A toy robot shuffles on wheels hidden in its feet. The sole closes the left foot from below and locates wheels and pawls.

Heights are from the wheel axles, lengths from a cross line 2 mm behind the ankle:
- Two wheels, 10 mm across and 9 wide, 24 mm ahead and 21.2 behind. Axles are 2 x 12 mm.
- Behind each wheel, by 8.5 mm and level with the axles, a pawl turns on 2 mm pivots, also 12 mm over their ends. Its tail reaches 2.6 mm from the pivots' axis. It must not fall over backward.
- The foot shell has 1.5 mm walls and ends 3.4 mm down. It runs from 36 mm ahead to 34 behind, 14 mm wide at the toe and 41.5 at the heel, which reaches 24 mm outward from the wheels' middle and 17.5 inward. Its ribs press down to 1.1 mm above the axles.
- Its two screw posts, 4.6 mm thick, end at that height too, 9.6 mm ahead and 3.9 behind. Screws are 2.3 x 8, from below.

The floor is 5 mm down. Wheels and pawls should drop in from above, without tools. Yearly need: 100,000.

Everything drops in from above, so the axles' slots open upward. That also lets the ABS moulding leave a plain two-part mould.

The base is a 1.3 mm plate, 0.3 mm clear of the shell's walls. Beside each wheel stand two cheeks with 2.2 mm slots for the axle and the pawl's pivots. The slots end 12.3 mm apart, with 1.1 mm of wall beyond, so a 12 mm pin can't creep out. When the shell goes on, its ribs close the slots with 0.1 mm over the pins. The wheels' load then goes into the ribs, not into this plate.

Windows of 9.4 x 10.6 mm let the wheels through. The plate behind each window catches the pawl's tail and stops it from tipping over. Low pads round the wheels and a skid under the toe are drawn at least 0.6 mm off the floor. Under load the axles rise 0.1 mm to the ribs and the wheels nearly 0.1 mm on their axles, which leaves 0.4 mm. Two wells take the screw heads and centre the posts.

CAD program (build123d, mm):

```python
"""Left sole. z = 0 lies 4.8 mm below the wheel axles; y runs backward from the brief's cross line, and +x is the foot's outer side."""

import math
from build123d import *

Z = Vector(0, 0, 1)
WALL = 1.5
DRAFT = math.tan(math.radians(1))
BOSS_DRAFT = math.tan(math.radians(0.6))
CLEAR_D = 2.5
POST_D = 4.6
WELL_D = 6.8
WELL_BORE = 4.8
WELL_FLOOR = 1.4
SPIGOT = 0.8
SOLE_Z = 1.4
SOLE_T = 1.3
AXLE_Z = 4.8
CHEEK_X = (4.7, 7.25)
PIN_L = 12
TOE_PLAN = [(0, -36), (6.9, -36), (15, -8), (12, -1), (0, -1)]
HEEL_PLAN = [(11, -6), (24, 7), (22.6, 29.5), (17, 34), (-12, 34), (-16.2, 29.5), (-17.5, 8), (-11, -6), (11, -6)]
WHEELS_Y = (-24, 21.2)
PAWL_BACK = 8.5
AXLE_SEAT = AXLE_Z + 1.1
SOLE_SCREWS = (-9.6, 3.9)
SHAFT_D = 2


def cut(*tools):
    add(list(tools), mode=Mode.SUBTRACT)


def block(x, y, z):
    """A box between two values along each axis."""
    (x0, x1), (y0, y1), (z0, z1) = sorted(x), sorted(y), sorted(z)
    return Solid.make_box(x1 - x0, y1 - y0, z1 - z0, Plane((x0, y0, z0)))


def rod(a, b, d, d_end=None):
    """A cylinder or cone from a to b."""
    a, b = Vector(a), Vector(b)
    plane = Plane(a, z_dir=b - a)
    return Solid.make_cylinder(d / 2, (b - a).length, plane) if d_end in (None, d) else Solid.make_cone(d / 2, d_end / 2, (b - a).length, plane)


def turned(profile, origin, axis, seam=None):
    """The profile (radius, height) revolved about the axis through origin."""
    plane = Plane(origin, x_dir=seam, z_dir=axis)
    return Solid.revolve(Face(Wire.make_polygon([plane.from_local_coords((r, 0, h)) for r, h in profile])), 360, Axis(origin, axis))


def narrowed(outline, by):
    """An outline with every side moved inward."""
    points = [Vector(p) for p in outline]
    sides = list(zip(points, points[1:] + points[:1]))
    turn = math.copysign(1, sum(a.cross(b).Z for a, b in sides))
    inward = [Z.cross(b - a).normalized() * turn for a, b in sides]
    return [tuple(p + (m + n) * (by / (1 + m.dot(n))))[:2] for p, m, n in zip(points, inward[-1:] + inward, inward)]


def prism(view, outline, start, end, draft=0.0):
    """An outline in the "front", "side" or "top" view, extruded from start to end; draft narrows it on the way."""
    place = {"front": lambda p, t: (p[0], t, p[1]), "side": lambda p, t: (t, *p), "top": lambda p, t: (*p, t)}[view]
    near, far = [place(p, start) for p in outline], [place(p, end) for p in narrowed(outline, abs(end - start) * draft)]
    sides = [[near[k - 1], near[k], far[k], far[k - 1]] for k in range(len(near))]
    return Solid(Shell([Face(Wire.make_polygon(face)) for face in (near, far, *sides)])).fix()


def box2(a, b):
    return [(a[0], b[0]), (a[1], b[0]), (a[1], b[1]), (a[0], b[1])]


def both_sides(half):
    return [*half, *[(-x, z) for x, z in reversed(half)]]


def twins(*solids):
    return [*solids, *[s.mirror(Plane.YZ) for s in solids]]


def fused(solids):
    return solids[0].fuse(*solids[1:]) if len(solids) > 1 else solids[0]


def well(at, way, length):
    """The tube that takes a screw's head and centres its post."""
    return rod(Vector(at) + way * SPIGOT, Vector(at) - way * length, WELL_D, WELL_D + 2 * length * BOSS_DRAFT)


def well_mouth(at, way):
    r = POST_D / 2 + 0.08
    return turned([(0, -WELL_FLOOR - 0.1), (CLEAR_D / 2, -WELL_FLOOR - 0.1), (CLEAR_D / 2, 0), (r, 0), (r, SPIGOT - 0.3), (r + 0.4, SPIGOT + 0.1), (0, SPIGOT + 0.1)], at, way)


def well_bore(at, way, length):
    return rod(Vector(at) - way * WELL_FLOOR, Vector(at) - way * length, WELL_BORE, WELL_BORE + 2 * length * BOSS_DRAFT)


seat, top, end = AXLE_SEAT, SOLE_Z + SOLE_T, PIN_L / 2 + 0.15
with BuildPart() as sole:
    add([prism("top", narrowed(plan, WALL + 0.3), SOLE_Z, top) for plan in (both_sides(TOE_PLAN[1:-1]), HEEL_PLAN[:-1])])
    add(prism("top", box2((-5.2, 5.2), (TOE_PLAN[0][1] + WALL + 0.4, WHEELS_Y[0] - 6)), SOLE_Z + 0.1, 0.4, 0.3))  # skid under the toe
    for y in WHEELS_Y:
        add(prism("top", box2((-6.6, 6.6), (y - 7, y + 7)), SOLE_Z + 0.1, 0.5, 0.5))
        add(twins(prism("top", box2(CHEEK_X, (y - 3, y + PAWL_BACK + 2.1)), top, seat, DRAFT)))
        cut(block((-CHEEK_X[0], CHEEK_X[0]), (y - 5.3, y + 5.3), (0, top + 1)))
        cut(*[fused([rod((-end, v, AXLE_Z), (end, v, AXLE_Z), SHAFT_D + 0.2), block((-end, end), (v - 1.1, v + 1.1), (AXLE_Z, 8))]) for v in (y, y + PAWL_BACK)])
    add([well((0, y, seat), Z, seat - SOLE_Z - 0.5) for y in SOLE_SCREWS])
    cut(*[well_bore((0, y, seat), Z, 5) for y in SOLE_SCREWS])
    cut(*[well_mouth((0, y, seat), Z) for y in SOLE_SCREWS])

result = sole.part
```
